A conveyor belt is tensioned by pushing its tail drum's two bearings outward, each with one screw. This part is the fixed abutment for that screw. Datum: the top face of the steel arm on which both bearing and lug stand.

- Screw: M10 x 70, level, its axis 12 mm above the datum. Its tip presses on the end of the bearing's foot.
- The foot is 18 mm high; with the belt slack, its end is 10 mm from the lug.
- A thin M10 nut, 16 mm across flats, locks the screw against the lug's far side.
- The arm is 50 mm wide; its long edges are rounded to 6 mm.
- Thrust: up to 500 N a screw.
- Warm, damp surroundings; adjusted a few times a year.
- Two a machine, 24 a year.

The screw needs a thread and a stiff foot, and a small block gives both. It is laser-cut from 10 mm 304 plate, 40 mm wide and 28 mm high, then drilled and tapped M10 in a jig, so that the axis comes out 12 mm above the arm. Ten millimetres of plate gives one diameter of thread.

The thrust tries to tip the block: 500 N x 12 mm = 6 N m. At its foot, 40 mm wide and 10 mm thick, that makes 9 MPa. The block is slightly wider than the arm's 38 mm flat, so the welds run along its front and back.

The locknut's corners reach 9.2 mm from the axis, so it turns nearly 3 mm clear of the arm. That is too little for a weld beneath it: a 3 mm fillet would already foul the corners. On the nut's side, therefore, only the outer 10 mm at each end are welded, and the middle 20 mm stay bare. The weld on the bearing's side, which takes the pull when the block tips, runs the full width. Above the thread, 11 mm of metal remain.

The model, in build123d:

```python
"""Take up lug."""

from build123d import *

X = Vector(1, 0, 0)
SUBTRACT = Mode.SUBTRACT


def around(size, middle=0):
    return middle - size / 2, middle + size / 2


def brick(x, y, z, mode=Mode.ADD):
    """A block between the limits x, y and z."""
    with Locations([tuple(sum(span) / 2 for span in (x, y, z))]):
        Box(*(abs(b - a) for a, b in (x, y, z)), mode=mode)


def holes(d, starts, way, depth):
    if starts := list(starts):
        with Locations([Plane(start, z_dir=way).location for start in starts]):
            Cylinder(d / 2, depth, align=(Align.CENTER, Align.CENTER, Align.MIN), mode=SUBTRACT)


with BuildPart() as lug:
    brick((0, 10), around(40), (0, 28))
    holes(10, [(0, 0, 12)], X, 10)

result = lug.part
```
